A thermal imager sits in an outdoor tube, and this part closes the tube's rear end and carries the imager. Datum: the tube's rear face, on its axis; z into the tube, y down.

- Tube: 62 mm outside, 50 mm bore, three M3 threads on a 56 mm circle, the first 30° from the x axis.
- Imager: 190 g, two M3 threads at x ±13, y −8. It stands on 30 mm spacers from z 8, with 50 mm screws put in from outside, each with a sealing ring under its head.
- One 3.5 mm lead enters through an M12 × 1.5 gland with 8 mm of thread. It must leave below the axis, clear of the screws.
- IP55, −20 to +40 °C. The tube is opened for service, so the seal must survive that.
- Yearly need: 300.

A round lid with a spigot is lathe work, from 6061 bar; the holes are then drilled on the mill and the gland's thread is tapped.

The flange matches the tube at 62 mm and is 6 mm thick. The spigot is 49.9 mm across and 8 mm long. It centres the imager, and it holds an O-ring in a groove of 46.8 mm. Against the 50 mm bore the 2 mm cord has 1.6 mm of room, a squeeze of a fifth. A ring in the bore seals however hard the three screws are drawn, and can be opened again and again; the bevel of the tube's bore leads it in. The imager's two screws pass through the lid inside this ring, so their 3.4 mm holes rely on the sealing rings under their heads.

Flange and spigot are 14 mm together. With the 30 mm spacers that leaves 6 mm of the 50 mm screws for the sealing rings and the imager's threads, and more than enough depth for the gland. The gland sits 11 mm below the axis, over 20 mm from every screw's centre.

The model, in FreeCAD:

```python
"""Thermal cap."""

import math
import FreeCAD as App
import Part
from FreeCAD import Vector

CLEAR = {2: 2.4, 3: 3.4, 4: 4.5, 5: 5.5, 6: 6.6, 8: 9}
POD_D = 62
POD_BORE = 50
POD_CAP_T = 6
POD_PCD = 56
CORE_PITCH = 26
POD_GLAND_DROP = 11
SIDES = (-1, 1)


def turned(*points):
    """A round piece, from the (diameter, z) corners of its half section."""
    corners = [Vector(d / 2, 0, z) for d, z in points]
    face = Part.Face(Part.makePolygon(corners + corners[:1]))
    return face.revolve(Vector(0, 0, 0), Vector(0, 0, 1), 360)


def circle_of(diameter, count, start=0):
    """Points spaced evenly on a pitch circle."""
    angles = [math.radians(start + 360 * k / count) for k in range(count)]
    return [(diameter / 2 * math.cos(a), diameter / 2 * math.sin(a)) for a in angles]


def drill(shape, points, z, diameter, depth):
    """Holes going up from height z."""
    return shape.cut([Part.makeCylinder(diameter / 2, depth, Vector(x, y, z)) for x, y in points])


def clip_groove(shaft, groove, z, width):
    return [(shaft, z), (groove, z), (groove, z + width), (shaft, z + width)]


POD_CAP_HOLES = circle_of(POD_PCD, 3, 30)
CORE_HOLES = [(side * CORE_PITCH / 2, -8) for side in SIDES]

spigot = POD_BORE - 0.1
cap = turned(
    (0, -POD_CAP_T),
    (POD_D - 2, -POD_CAP_T),
    (POD_D, -POD_CAP_T + 1),
    (POD_D, 0),
    (spigot, 0),
    *clip_groove(spigot, 46.8, 2.5, 2.7),
    (spigot, 8 - 1),
    (spigot - 2, 8),
    (0, 8),
)
cap = drill(cap, POD_CAP_HOLES + CORE_HOLES, -POD_CAP_T, CLEAR[3], POD_CAP_T + 8)
cap = drill(cap, [(0, POD_GLAND_DROP)], -POD_CAP_T, 12, POD_CAP_T + 8)  # M12 x 1.5

result = cap
Part.show(result)
```
